- Guides filler wire of 0.8 to 1.6 mm over the last stretch to a laser weld.
- Datum: the centre of the holder that grips it, 81 mm from the weld pool along the wire.
- The holder has a Ø6.1 hole through a Ø14 body, and locks with a set screw.
- At the back, a liner with a 2 mm bore arrives in a push-in fitting with a female M6 thread, 6 mm deep. The wire must not catch where the liner ends.
- The free wire between this part and the pool should stay under 40 mm, or it wanders off the seam.
- A gas nozzle of up to Ø17 stands over the pool; stay at least 20 mm from the pool.
- Radiated heat, spatter and constant rubbing by the wire. It is a wearing part: 300 a year go into new machines.

The wire should meet no step on its way, so the bore is 2 mm, the same as the liner's, and passes a 1.6 mm wire freely. The back end is threaded M6, which brings the liner up against it bore to bore. The play in thread and fitting can still set the two bores a tenth or two apart, and a sharp mouth would then catch the wire's end. So the bore's back mouth is countersunk to 3 mm at 90 degrees, which leads the wire in from up to 0.5 mm off.

The body is a plain 6 mm rod that slides in the holder. It runs 28 mm behind the centre, which leaves room for the fitting, and 50 mm ahead, which leaves 31 mm of free wire. The last 14 mm taper to 3.6 mm, so the end gives spatter little to land on.

Copper stands the heat beside the pool, as it conducts it back to the holder, and it lets the wire slide.

The tip is turned and threaded in two chuckings. Its 78 mm bore is long for 2 mm: drilled from both ends, about 20 diameters each way, the two holes would wander and meet in a step that catches the wire. So the tip is cut from drawn copper tube, 6 mm outside with a 2 mm bore, and the bore needs no drilling.

The model, in CadQuery:

```python
"""Wire tip."""

import cadquery as cq

# M6 for the liner's fitting, which holds the liner bore to bore against it; the countersunk mouth leads the wire in
tip = (
    cq.Workplane("XZ")
    .polyline([
        (1, -28 + 0.5), (1 + 0.5, -28),
        (3 - 0.7, -28), (3, -28 + 0.7),
        (3, 36), (1.8, 50), (1, 50),
    ])
    .close()
    .revolve(360, (0, 0, 0), (0, 1, 0))
)

result = tip
```
